An operator pulls this knob up 3 mm to free a slitting knifeholder, turns it to creep along a rack, and pushes it down to lock. It sits on a vertical steel shaft.

Taking the shaft's shoulder as datum: the stub above it is 7.96 mm in diameter and 20 mm long, with an M4 thread 10 mm deep in its end. A flat 6 mm long, 3.5 mm from the axis, is centred 8 mm up. The shoulder stands 1 mm above the floor of a recess whose two walls are 9.0 and 8.5 mm from the axis and rise 4.5 mm above the shoulder. There is 56 mm of free height with the knob pulled up.

Allow for a hand pull of 50 N. Fingers will be dusty, sometimes gloved. We build 400 a year.

Pull and turn need separate paths into the shaft. An M4 screw down the middle takes the pull; an M4 set screw, 8 mm up, bears on the flat and takes the turning.

The recess walls allow a radius under 8.5 mm, so the knob is 16 mm in diameter and clears the nearer wall by 0.5 mm. At 36.5 mm tall it leaves 32 mm to grip above the walls. A smooth grip fails dusty or gloved fingers: at a friction of 0.3, a 50 N pull needs a pinch of 50 / (2 × 0.3) = 83 N, about all that many hands can give. The knob therefore has a turned finger groove, 13 mm in diameter and running from 13 to 33 mm above the shoulder, so that the hand pulls on a 1.5 mm lip. The groove leaves a wall of 2.45 mm round the bore.

It is turned from 6061-T6 bar and anodised. The bore is 8.1 mm by 20.5 mm deep, half a millimetre deeper than the stub, so the knob seats on the shoulder and not on the stub's end. The screw head is sunk 4.2 mm, which leaves 11.8 mm of metal beneath it; an M4 x 20 then reaches 7.7 mm into the shaft. The upper edge has a 1 mm chamfer for the hand, and the groove's two edges have 0.5 mm.

The model, in FreeCAD:

```python
"""Traverse knob."""

import FreeCAD as App
import Part
from FreeCAD import Vector

STUB_L = 20
KNOB_D = 16
KNOB_H = 36.5
KNOB_EDGE = 1
KNOB_SCREW_Z = 8
GROOVE_D = 13  # for the fingers, which pull on the lip above it
GROOVE_FOOT = 13
GROOVE_TOP = 33
KNOB_PROFILE = [(0, 0), (KNOB_D / 2 - 0.5, 0), (KNOB_D / 2, 0.5),
                (KNOB_D / 2, GROOVE_FOOT - 0.5), (KNOB_D / 2 - 0.5, GROOVE_FOOT), (GROOVE_D / 2, GROOVE_FOOT),
                (GROOVE_D / 2, GROOVE_TOP), (KNOB_D / 2 - 0.5, GROOVE_TOP), (KNOB_D / 2, GROOVE_TOP + 0.5),
                (KNOB_D / 2, KNOB_H - KNOB_EDGE), (KNOB_D / 2 - KNOB_EDGE, KNOB_H), (0, KNOB_H)]

set_screw = Part.makeCylinder(4 / 2, KNOB_D, Vector(0, 0, KNOB_SCREW_Z), Vector(0, 1, 0))

points = [Vector(x, 0, z) for x, z in KNOB_PROFILE]
profile = Part.Face(Part.makePolygon(points + points[:1]))
knob = profile.revolve(Vector(0, 0, 0), Vector(0, 0, 1), 360)
knob = knob.cut(Part.makeCylinder(8.1 / 2, STUB_L + 0.5))
knob = knob.cut(Part.makeCylinder(4.5 / 2, KNOB_H))
knob = knob.cut(Part.makeCylinder(7.5 / 2, 4.2, Vector(0, 0, KNOB_H - 4.2)))
knob = knob.cut(set_screw)

result = knob
Part.show(result)
```
